The arm of a small drawing robot is tilted by a toothed belt. Needed: the driven pulley on the tilting housing, 150 a year.

The datum is the housing's round end face, 44 mm across, on the tilt axis; nothing may stand out beyond that diameter. The face has three M3 threads, 8 mm from the axis, at 0°, 90° and 180°. A bearing journal is screwed on outside the pulley by the same screws. Its 7.97 mm pilot reaches through to the housing, and its 43 mm flange lies 9 mm from the datum and can guide the belt on that side.

The belt is GT3 with 3 mm pitch, 6 mm wide, centred 5.5 mm from the datum. Its back lies 1.25 mm outside the pulley's tooth tips. The motor's pulley has 16 teeth and its brake holds 0.84 N m; the joint must be held with at least 2 N m. Indoor use, dry.

Holding 2 N m from 0.84 takes 16 x 2 / 0.84 = 38.1, so at least 39 teeth. I choose 42, which hold 2.2 N m and measure 39.3 mm over the tips. That leaves room for a 43 mm flange inside the 44 mm limit, 0.6 mm higher than the belt's back.

Only the housing side needs a flange, 2 mm thick, as the journal closes the other. The toothed face is 7 mm wide for a 6 mm belt, which makes up the 9 mm.

The belt pulls with 2.2 / 0.020 = 110 N, little for 6061 aluminium. The blank is turned, and the 8 mm bore is reamed in the same chucking, so the teeth run true to the pilot. The teeth are milled while a stub holds the piece, and the stub is faced off last. Three 3.4 mm holes let the journal's screws through. Each carries at most 2,200 / (3 x 8) = 92 N across.

The part in CadQuery (millimetres):

```python
"""Tilt pulley."""

from math import atan2, cos, degrees, hypot, pi, radians, sin, sqrt
import cadquery as cq

CLEARANCE = {2: 2.4, 2.5: 2.9, 3: 3.4}
LEAD = 0.3  # lead-in on seats and pilots
BELT_PITCH = 3
PITCH_LINE = 0.38
GT = (0.87, 1.17, 14, 0.25)  # groove: root radius, depth, flank angle, tip radius
TOOTH_FACE = 7
TILT_TEETH = 42
HUB_FLANGE = 43
PULLEY_FLANGE_T = 2
HUB_PILOT = 8
HUB_SCREWS = [(8, 0), (0, 8), (-8, 0)]


def polar(r, angle):
    return (r * cos(radians(angle)), r * sin(radians(angle)))


def turned_by(points, angle):
    return [polar(hypot(x, y), degrees(atan2(y, x)) + angle) for x, y in points]


def pitch_radius(teeth):
    return teeth * BELT_PITCH / (2 * pi)


def tip_radius(teeth):
    return pitch_radius(teeth) - PITCH_LINE


def groove_flank(teeth, groove):
    """One flank of the groove that opens toward +x: from the tip circle, the start, middle and end of its rounding, then the ends of its half of the root."""
    tip, (root_r, depth, angle, tip_r) = tip_radius(teeth), groove
    root = cq.Vector(tip - depth + root_r, 0)
    normal, way = cq.Vector(*polar(1, 90 + angle)), cq.Vector(*polar(1, angle))
    near = root + normal * (root_r + tip_r)
    centre = near + way * (sqrt((tip - tip_r) ** 2 - near.dot(normal) ** 2) - near.dot(way))
    outward = centre.normalized()
    points = (
        outward * tip,
        centre + (outward - normal).normalized() * tip_r,
        centre - normal * tip_r,
        root + normal * root_r,
        root - cq.Vector(root_r, 0),
    )
    return [(p.x, p.y) for p in points]


def toothed_rim(teeth, groove, z):
    """The outline of a pulley's teeth."""
    *flank, bottom = groove_flank(teeth, groove)
    corners = [(x, -y) for x, y in flank] + [bottom] + flank[::-1]
    corners.append(polar(tip_radius(teeth), 180 / teeth))  # middle of the land
    corners.append(turned_by(corners, 360 / teeth)[0])
    outline = cq.Workplane("XY", origin=(0, 0, z)).moveTo(*corners[0])
    for k in range(teeth):
        p = turned_by(corners, k * 360 / teeth)
        outline = (
            outline.threePointArc(p[1], p[2])
            .lineTo(*p[3])
            .threePointArc(p[4], p[5])
            .lineTo(*p[6])
            .threePointArc(p[7], p[8])
            .threePointArc(p[9], p[10])
        )
    return outline.close()


top = PULLEY_FLANGE_T + TOOTH_FACE
result = (
    cq.Workplane("XY")
    .circle(HUB_FLANGE / 2)
    .extrude(PULLEY_FLANGE_T)
    .union(toothed_rim(TILT_TEETH, GT, PULLEY_FLANGE_T).extrude(TOOTH_FACE))
    .faces(">Z")
    .workplane(origin=(0, 0, top))
    .cskHole(HUB_PILOT, HUB_PILOT + 2 * LEAD, 90)
    .pushPoints(HUB_SCREWS)
    .hole(CLEARANCE[3])
)
```
